- Core of a paper feed roller: it joins a one-way clutch to a rubber ring.
- Clutch: 12 mm outside, knurled, 22 long, running on an 8 mm shaft. It must not turn or creep in the hub.
- Ring: EPDM, free size 26 outside, 19 bore, 14 wide. It wears and is replaced; it must not walk off sideways.
- The ring's middle must lie 14 mm from the hub's inner end, opposite a separation pad.
- Length available on the shaft: 22.5 mm.
- The plate under the paper lies 13.6 mm from the shaft's axis, and the hub must stay under 24 mm in diameter to keep off the paper.
- Torque 0.13 N m, about 75 turns a minute, dry, paper dust.
- Three per machine, 900 a year.

The ring must run true to the shaft, or the sheet is fed unevenly. Bore and ring seat are therefore turned in one chucking, from acetal bar, which machines cleanly and needs no finish.

The bore is reamed to 11.95 mm, 0.05 under the clutch, so the knurl bites into the plastic and carries the torque. The hub is as long as the clutch, 22 mm, and leaves 0.5 mm of end play. The wall under the ring is 4 mm.

The seat is 20 mm, which stretches the 19 mm ring by 5% and makes it grip without glue. A collar 7 mm long places the ring's middle at 14 mm. At the other end a lip of 21.4 mm, only 1 mm long, keeps the ring in place but lets a new one be stretched over. The collar's 22 mm stays at least 2 mm below the rubber's surface.

The part in CadQuery (millimetres):

```python
"""Roller hub. z from the collar's end; the rubber ring is stretched over the lip and lies between it and the collar"""

import cadquery as cq

NECK_CHAMFER = 0.3
FEED_SEAT_D = 20
FEED_RING_W = 14
FEED_HUB_L = 22
FEED_HUB_D = 22
HUB_COLLAR = 7
HUB_LIP_D = 21.4
FEED_HUB_BORE = 11.95

bore, seat, lip, end = FEED_HUB_BORE / 2, FEED_SEAT_D / 2, HUB_LIP_D / 2, HUB_COLLAR + FEED_RING_W

# half section (r, z), turned about z
result = (
    cq.Workplane("XZ")
    .polyline([
        (bore, 0),
        (FEED_HUB_D / 2, 0),
        (FEED_HUB_D / 2, HUB_COLLAR),
        (seat, HUB_COLLAR),
        (seat, end),
        (lip, end),
        (lip, FEED_HUB_L - NECK_CHAMFER),
        (lip - NECK_CHAMFER, FEED_HUB_L),
        (bore, FEED_HUB_L),
    ])
    .close()
    .revolve(360, (0, 0, 0), (0, 1, 0))
)
```
